- The battery of a delivery robot slides in from the rear along a flat 6 mm aluminium plate. This part guides it, stops it and keeps it down.
- Datum: centre of the pack's underside, on the plate. Left and right are as seen from the robot's front.
- Pack: 110 wide, 320 long, 60 mm high, 3.4 kg, all edges rounded to 4 mm. Its front face must stop 160 mm ahead of the datum.
- Two leads in 12 mm boots leave its left side, 115 and 135 mm behind the datum and 50 mm up. They must stay free as the pack slides.
- Right: an upright wall 59.5 mm from the centre line, with a bead of sealant at its foot.
- Left: floor free out to 73 mm from the centre line, with 10 mm of headroom beyond 64 mm, under a circuit board that is fitted after this part. The plate may be drilled here.
- Load: 170 N forward in a knock (5 g).
- Dry, indoors. 600 a year.

There is no room for a foot on the right, so the guard stands on the left only and reaches over the pack. It is one piece of 2 mm 5052, laser cut and bent, with 0.5 mm of play beside and above the pack. A 15 mm foot takes three M4 screws, low enough for the 10 mm headroom. On the right a 20 mm cheek hangs down. It keeps the pack off the wall and ends well above the sealant.

The guard stops 102 mm behind the datum, ahead of both leads.

A tab 80 mm wide bends down in front as the stop. The knock acts at half the pack's height, 31.5 mm below the tab's root: 170 x 31.5 / 53 mm³ = 100 MPa, about half of yield.

The part in build123d (millimetres):

```python
"""Battery guard. The pack slides in under it from the rear, on the chassis plate, until it meets the stop."""

from build123d import *

BATTERY = (110, 320, 60)
GUARD_L, GUARD_FOOT, GUARD_CHEEK, GUARD_STOP, GUARD_SCREW_OUT, GUARD_SCREW_PITCH, GUARD_PLAY = 250, 15, 20, (80, 58), 9, 105, 0.5
SHEET_T = 2
CLEAR = {3: 3.4, 4: 4.5, 5: 5.5, 6: 6.6, 8: 9, 12: 13.5}  # ISO 273 medium clearance holes
UP = (Align.CENTER, Align.CENTER, Align.MIN)


def bent(points, t, r):
    """The section of a sheet whose middle runs through the points, with inside radius r."""
    with BuildSketch() as section:
        with BuildLine():
            FilletPolyline(*points, radius=r + t / 2)
        trace(line_width=t)
    return section.sketch


GUARD_X, GUARD_Y = BATTERY[0] / 2 + GUARD_PLAY + SHEET_T, (GUARD_L - BATTERY[1]) / 2 + 12
GUARD_HOLES = [(-GUARD_X - GUARD_SCREW_OUT, GUARD_Y + k * GUARD_SCREW_PITCH) for k in (-1, 0, 1)]
GUARD_H = BATTERY[2] + GUARD_PLAY + SHEET_T

t, (stop_w, stop_h) = SHEET_T, GUARD_STOP
x, front, top = GUARD_X - t / 2, -BATTERY[1] / 2 - t / 2, GUARD_H - t / 2
with BuildPart() as guard:
    extrude(Plane.XZ.offset(-GUARD_Y) * bent([(-GUARD_X - GUARD_FOOT, t / 2), (-x, t / 2), (-x, top), (x, top), (x, GUARD_H - GUARD_CHEEK)], t, t), GUARD_L / 2, both=True)
    extrude(Plane.YZ * bent([(front, GUARD_H - stop_h), (front, top), (GUARD_Y, top)], t, t), stop_w / 2, both=True)
    with Locations(*GUARD_HOLES):
        Cylinder(CLEAR[4] / 2, t, align=UP, mode=Mode.SUBTRACT)

result = guard.part
```
